A beginner's robot arm comes with something to practise on. This is that object: the arm picks it off the desk, carries it and sets it down, many times over.

- The gripper has two rounded pads, 10.6 mm in radius and 6 mm thick. They close from both sides about 15 mm above the desk.
- The object should be about 20 mm across and taller than the grip height.
- The arm lifts 15 g at most. A much lighter object leaves margin for careless moves.
- The pads squeeze with up to 2 N.
- It will be dropped from the arm's height, about 100 mm, and may land on any side. It should be ready to pick up again however it lands.
- 300 a year, without hand finishing.

An object that lands on any side and is still ready to grip should have six equal faces, so this is a cube. At 19.5 mm it stands well above the 15 mm grip height.

A ball-shaped hollow of 18 mm and a round opening in each face take out most of the plastic. What is left is about 2600 mm³, or 3.3 g even if solid, less than a quarter of the arm's limit.

It is PLA, printed standing on one face. The openings also make the hollow printable. Each is 12 mm wide, and the top one removes the flattest part of the hollow's roof, so the steepest overhang left in that roof is about 48 degrees from vertical. The openings are countersunk to 15.4 mm, which leaves a rim only 1.5 mm deep to arch over at the sides. No support has to be picked out of the inside.

The cube's twelve edges have a 1.2 mm chamfer, which blunts the corners for drops and for fingers.

CAD program (FreeCAD, mm):

```python
"""Cube."""

import math

import FreeCAD as App
import Part
from FreeCAD import Vector

CUBE, CUBE_EDGE, CUBE_HOLLOW = 19.5, 1.2, 18
CUBE_HOLE, CUBE_MOUTH, CUBE_SINK = 12, 15.4, 95

centre = Vector(0, 0, CUBE / 2)
sink_depth = CUBE_MOUTH / 2 / math.tan(math.radians(CUBE_SINK / 2))

cube = Part.makeBox(CUBE, CUBE, CUBE, Vector(-CUBE / 2, -CUBE / 2, 0))
cube = cube.makeChamfer(CUBE_EDGE, cube.Edges)
cube = cube.cut(Part.makeSphere(CUBE_HOLLOW / 2, centre))

# A countersunk hole from each face into the hollow
for x, y, z in ((1, 0, 0), (-1, 0, 0), (0, 1, 0), (0, -1, 0), (0, 0, 1), (0, 0, -1)):
    outward = Vector(x, y, z)
    mouth = centre + outward * (CUBE / 2)
    inward = outward * -1
    cube = cube.cut(Part.makeCone(CUBE_MOUTH / 2, 0, sink_depth, mouth, inward))
    cube = cube.cut(Part.makeCylinder(CUBE_HOLE / 2, CUBE / 2, mouth, inward))

result = cube
Part.show(result)
```
